First gear of a toy robot's drive, pushed onto the motor's shaft. Distances are from the motor's mounting face.

- Shaft: 2.0 mm diameter, knurled where the pinion sits, ends at 8.0 mm.
- A plate covers the first 1.2 mm and must not be rubbed.
- Mating gear: nylon, 32 teeth, module 0.5, 20° pressure angle, profile shift −0.35, at a centre distance of 10 mm. Its teeth lie from 1.6 to 3.6 mm.
- Ratio 4:1.
- Torque: 0.17 mN m running, 1.2 mN m stalled.
- Speed: 3,500 rpm on a cell, about a third more in full sun.
- Greased once, never serviced. 200,000 a year.

A 4:1 ratio against 32 teeth means eight teeth, few enough to be undercut at the root. A profile shift of +0.35 matches the mate's −0.35, keeps the 10 mm centres and thickens the roots.

Strength is no worry: a stalled motor puts 1.2 / 2 = 0.6 N on the teeth. Holding on to the shaft matters more. The bore is 1.98 mm for a 2.0 mm shaft, and the pinion is 7.6 mm long, far beyond the mating teeth, so that it grips 6.6 mm of shaft. It starts 0.2 mm clear of the plate.

Between bore and tooth root only 0.56 mm of wall remains, and the press fit stretches it. A knit line there could split. So the far end is closed, 0.9 mm thick, and the acetal enters at its centre and flows evenly down all sides.

CAD program (OpenSCAD, mm):

```openscad
/*
Pinion. Closed at its end, where it is fed, so that no knit line crosses its thin wall.

z = 0 is its open end, 1.4 mm from the motor's mounting face, and z runs away from the motor.
*/

$fn = 96;

GRIP = 0.02;  // the bore is this much smaller than the shaft
MODULE = 0.5;
SHIFT = 0.35;
BACKLASH = 0.1;
PRESSURE = 20;
PINION_Z = 8;
ADDENDUM = 0.9;
PINION_LONG = 7.6;
PINION_CAP = 0.9;
MOTOR_SHAFT = 2;
BORE_LEAD = 0.15;
FLANK_STEPS = 12;
eps = 0.01;

function polar(r, degrees) = r * [cos(degrees), sin(degrees)];

// The centre of the circle through three points.
function arc_centre(a, b, c) =
    let (u = b - a, v = c - a, uu = u * u, vv = v * v)
    a + [v.y * uu - u.y * vv, u.x * vv - v.x * uu] / (2 * cross(u, v));

// Points along the arc from a through b to c.
function arc(a, b, c, steps = FLANK_STEPS) =
    let (
        o = arc_centre(a, b, c),
        p = a - o,
        q = c - o,
        sweep = atan2(cross(p, q), p * q)
    )
    [for (i = [0:steps])
        let (t = sweep * i / steps)
        o + [p.x * cos(t) - p.y * sin(t), p.x * sin(t) + p.y * cos(t)]];

// Involute teeth, the first on +x; each flank is the arc through three points of its involute.
// Below the base circle the flanks run straight to the root.
module gear_outline(size, teeth, shift = 0, addendum = 1) {
    pitch = size * teeth / 2;
    base = pitch * cos(PRESSURE);
    tip = pitch + size * (addendum + shift);
    root = pitch - size * (1.25 - shift);
    thick = size * (PI / 2 + 2 * shift * tan(PRESSURE)) - BACKLASH * size;

    function unrolled(r) = tan(acos(base / r)) - acos(base / r) * PI / 180;
    function half(r) =
        (thick / 2 / pitch + unrolled(pitch) - (r > base ? unrolled(r) : 0)) * 180 / PI;

    middle = (base + tip) / 2;

    polygon([
        for (k = [0:teeth - 1])
            let (a = 360 * k / teeth)
            each concat(
                [polar(root, a - half(root))],
                arc(polar(base, a - half(base)),
                    polar(middle, a - half(middle)),
                    polar(tip, a - half(tip))),
                arc(polar(tip, a + half(tip)),
                    polar(middle, a + half(middle)),
                    polar(base, a + half(base))),
                [polar(root, a + half(root))]
            )
    ]);
}

// A round socket up from z = 0, with a lead-in.
module bore(d, depth, lead) {
    rotate_extrude()
        polygon([
            [0, -eps],
            [d / 2 + lead + eps, -eps],
            [d / 2, lead],
            [d / 2, depth],
            [0, depth]
        ]);
}

difference() {
    linear_extrude(PINION_LONG)
        gear_outline(MODULE, PINION_Z, SHIFT, ADDENDUM);
    bore(MOTOR_SHAFT - GRIP, PINION_LONG - PINION_CAP, BORE_LEAD);
}
```
